- Locks a chair's front leg in the seat, so that it stays in when the chair is lifted.
- The leg's maple tenon comes up through a pine seat. It is 17 mm across at the sitting surface and widens downward in a 6° cone.
- The tenon has a saw kerf 2.5 mm wide and 30 mm deep from that surface. Until the tenon is cut flush, it stands 8 mm above the seat. The kerf runs across the seat's grain.
- Along the kerf, the sitting surface slopes about 9° from square to the tenon.
- The wedge must spread the tenon but not press on the sides of the hole, where it could split the seat.
- Hammered in with glue, then cut flush; people sit on it.
- 400 a year. Four more tenons in each chair have the same kerf, with other surface slopes.

Oak with its grain lengthwise stands the hammer. The blank is 45 mm long and tapers from 1.6 to 5 mm, a slope of about 4°, slim enough to hold by friction while the glue sets. The thin end drops into the 2.5 mm kerf and starts to bite about 12 mm down. Driven to the kerf's floor, it would open the tenon by (1.6 + 30 × 0.0756) - 2.5 = 1.4 mm at the sitting surface, and 7 mm would still stand out of the untrimmed tenon for the hammer.

It is 16 mm wide, 1 mm under the tenon's 17, so that its corners clear the round hole. Driven to the kerf's floor, it is 3.9 mm thick at the sitting surface and √(16² + 3.9²) = 16.5 mm from corner to corner, so it pushes only along the seat's grain. A blank 16.7 mm wide would measure 17.1 mm from corner to corner and press on the sides of the hole.

The piece is drawn at its first bite of 0.15 mm, about 14 mm deep, with the wood unstrained. Its head is pared to the slope of the seat. Only the slope along the kerf is drawn, so left and right are one piece. The same blank serves the chair's other kerfs.

The part in CadQuery (millimetres):

```python
"""Front wedge, drawn thin end up: z runs down the tenon from the middle of its end at the sitting surface."""

import cadquery as cq

KERF = 2.5
WEDGE_TIP, WEDGE_HEAD, WEDGE_LONG, WEDGE_WIDE = 1.6, 5, 45, 16  # its corners clear the round hole, even at the kerf's floor
WEDGE_BITE = 0.15  # wood is drawn unstrained, so a wedge is drawn no deeper than where it first bites its kerf
WEDGE_SLOPE = (WEDGE_HEAD - WEDGE_TIP) / WEDGE_LONG
WEDGE_SUNK = (KERF + WEDGE_BITE - WEDGE_TIP) / WEDGE_SLOPE
PARED_RISE = 1.213  # rise of the pared head from the middle of the wedge to its side; only its slope along the kerf is drawn, so that left and right are one piece

tip, head = (WEDGE_TIP / 2, WEDGE_SUNK), (WEDGE_HEAD / 2, WEDGE_SUNK - WEDGE_LONG)
blank = (
    cq.Workplane("YZ")
    .polyline([(-head[0], head[1]), (-tip[0], tip[1]), tip, head])
    .close()
    .extrude(WEDGE_WIDE / 2, both=True)
)

pared = (
    cq.Workplane("XZ")
    .polyline([
        (-WEDGE_WIDE / 2, -PARED_RISE),
        (WEDGE_WIDE / 2, PARED_RISE),
        (WEDGE_WIDE / 2, WEDGE_SUNK),
        (-WEDGE_WIDE / 2, WEDGE_SUNK),
    ])
    .close()
    .extrude(WEDGE_HEAD, both=True)
)

result = blank.intersect(pared)
```
